Four captive screws hold the cover of a class II electrical enclosure, and an electrician undoes them with a large screwdriver. Distances are from the face under the head.

- The head lies in a tube 19.3 mm wide and 9.5 mm deep, and bears on a 3 mm shelf with a 15.4 mm hole.
- The enclosure's thread, 14 x 3 mm with a 12 mm core, begins 42.5 mm below; use 25 mm of it.
- A slit spring ring keeps the screw in the cover: 16.5 mm outside, 13.7 mm bore, 3 mm high. It sits 36 to 39 mm below when the screw is tight. Screw and ring are pressed through the shelf together, and the ring opens behind it.
- A sealing wire passes through the screw 6 mm below.
- Tightening torque 2.5 N m.
- No metal that can be touched from outside; -25 to +40 °C.
- 8,000 a year.

No metal may be touched from outside, and a coarse 14 x 3 mm thread suits plastic. The screw is moulded in PA6-GF30.

The ring's groove is the size that matters most. Its floor is 12.2 mm across, which gives the 13.7 mm ring room to close by 1.5 mm. It needs 1.1 mm to pass the 15.4 mm hole. Rims of 14.8 mm on both sides keep the ring in place.

A solid screw of this size would sink and cool slowly, so it is cored from both ends. Between the 15 mm body and the groove it narrows to a 9 mm neck with a bore of about 4 mm, which keeps the wall near 2.5 mm. The neck is the weakest section in torsion: 16 x 2,500 x 9 / (π x (9⁴ - 4⁴)) = 18 MPa.

The mould parts along the axis, and slides form the cross recess and the bores. The two 3 mm wire holes run in the opening direction and need no slide.

The model, in build123d:

```python
"""Lid screw. Z = 0 is the face under the head."""

from build123d import *

DRAFT = 0.5
CUT = Mode.SUBTRACT
SHELF_Z = 42.5
SHELF_T = 3
SEALING_HOLE = 3
SEALING_Z = 36.5
SEALING_SCREW_X = 4.2
LID_SCREW_HEAD_D, LID_SCREW_HEAD_H, LID_SCREW_BODY, LID_SCREW_NECK = 18.5, 9, 15, 9
LID_SCREW_BODY_END = 19
LID_SCREW_BORE, LID_THREAD_BORE = 4.5, 7
COLLAR_Z = 3.5
COLLAR_H = 3
COLLAR_SEAT = 12.2
COLLAR_LEAD_IN = 2.5
CROSS_L, CROSS_W, CROSS_DEPTH, CROSS_EYE, DISH_D = 13, 3.4, 13, 8.4, 15
LID_THREAD_D = 14
LID_THREAD_GRIP = 25
ORIGIN = [(0, 0)]


def rect(x0, x1, y0, y1, r=0, at=ORIGIN):
    with BuildSketch() as sketch:
        with Locations(*at), Locations(((x0 + x1) / 2, (y0 + y1) / 2)):
            if r:
                RectangleRounded(abs(x1 - x0), abs(y1 - y0), r)
            else:
                Rectangle(abs(x1 - x0), abs(y1 - y0))
    return sketch.sketch


def disc(d, at=ORIGIN):
    with BuildSketch() as sketch:
        with Locations(*at):
            Circle(d / 2)
    return sketch.sketch


def poly(points, r=0, at=ORIGIN):
    clockwise = sum((b[0] - a[0]) * (b[1] + a[1]) for a, b in zip(points, [*points[1:], points[0]])) > 0
    with BuildSketch() as sketch:
        with Locations(*at):
            Polygon(*(points[::-1] if clockwise else points), align=None)
        if r:
            fillet(sketch.vertices(), r)
    return sketch.sketch


def pair(x, y=0):
    return [(-x, y), (x, y)]


def pad(sketch, start, end, draft=DRAFT, plane=Plane.XY, mode=Mode.ADD, r=0):
    """Extrudes a sketch between two heights over a plane. It narrows toward the end by its draft, and r rounds the end's edges."""
    solids = extrude(sketch, amount=abs(end - start), mode=Mode.PRIVATE).solids()
    if draft:
        solids = [solid.draft(solid.faces().sort_by(Axis.Z)[1:-1], Plane.XY, draft) for solid in solids]
    if r:
        solids = [solid.fillet(r, solid.faces().sort_by(Axis.Z)[-1].edges()) for solid in solids]
    prism = Part(list(solids))
    if end < start:
        prism = mirror(prism, Plane.XY, mode=Mode.PRIVATE)
    return add(plane.offset(start) * prism, mode=mode)


def pocket(sketch, start, end, draft=DRAFT, plane=Plane.XY, r=0):
    return pad(sketch, start, end, draft, plane, CUT, r)


def turned(profile, mode=Mode.ADD):
    """Revolves a profile of radii and heights about Z."""
    return revolve(Plane.XZ * poly(profile), Axis.Z, mode=mode)


def screw_hollows():
    """Cross recess in a shallow dish, and the coring of body and neck."""
    top, web = LID_SCREW_HEAD_H, LID_SCREW_BODY_END - SHELF_Z
    with BuildPart() as hollows:
        for way in (Rot(0, 0, 0), Rot(0, 0, 90)):
            pad(rect(-CROSS_L / 2, CROSS_L / 2, -CROSS_W / 2, CROSS_W / 2, at=[way]), top, top - CROSS_DEPTH, 2)
        turned([(0, top), (CROSS_L / 2 + 0.5, top), (CROSS_EYE / 2, top - CROSS_DEPTH), (0, top - CROSS_DEPTH)], Mode.INTERSECT)
        pad(disc(DISH_D), top, top - 0.4, 0)
        pad(disc(CROSS_EYE), top, web + SHELF_T, r=1)
        for bore, end in ((LID_SCREW_BORE, web), (LID_THREAD_BORE, COLLAR_Z - SHELF_Z)):
            pad(disc(bore), -SHELF_Z - LID_THREAD_GRIP, end, r=0.8)
    return hollows.part


head, body, seat, neck, thread = (d / 2 for d in (LID_SCREW_HEAD_D, LID_SCREW_BODY, COLLAR_SEAT, LID_SCREW_NECK, LID_THREAD_D))
end, shoulder, bead, tip = (z - SHELF_Z for z in (LID_SCREW_BODY_END, COLLAR_Z + COLLAR_H + 0.3, COLLAR_Z, -LID_THREAD_GRIP))
top, rim = LID_SCREW_HEAD_H, body - 0.1
with BuildPart() as screw:
    # Head, body, neck, groove and bead for the collar, and thread
    with BuildSketch(Plane.XZ) as section:
        add(poly([(0, top), (head - 0.5, top), (head, top - 0.5), (head, 0), (body, 0), (body, end), (neck, end),
                  (neck, shoulder + COLLAR_LEAD_IN), (rim, shoulder + 0.8), (rim, shoulder), (seat, shoulder), (seat, bead), (rim, bead), (rim, bead - 0.8),
                  (thread, bead - COLLAR_LEAD_IN), (thread, tip + 1), (thread - 1, tip), (0, tip)]))
        fillet(section.vertices().sort_by_distance((neck, end))[0], 1)
    revolve(axis=Axis.Z)
    add(screw_hollows(), mode=CUT)
    # Holes for a sealing wire
    pocket(disc(SEALING_HOLE, pair(SEALING_SCREW_X, SEALING_Z - SHELF_Z)), -head, head, 0, Plane.XZ)

result = screw.part
```
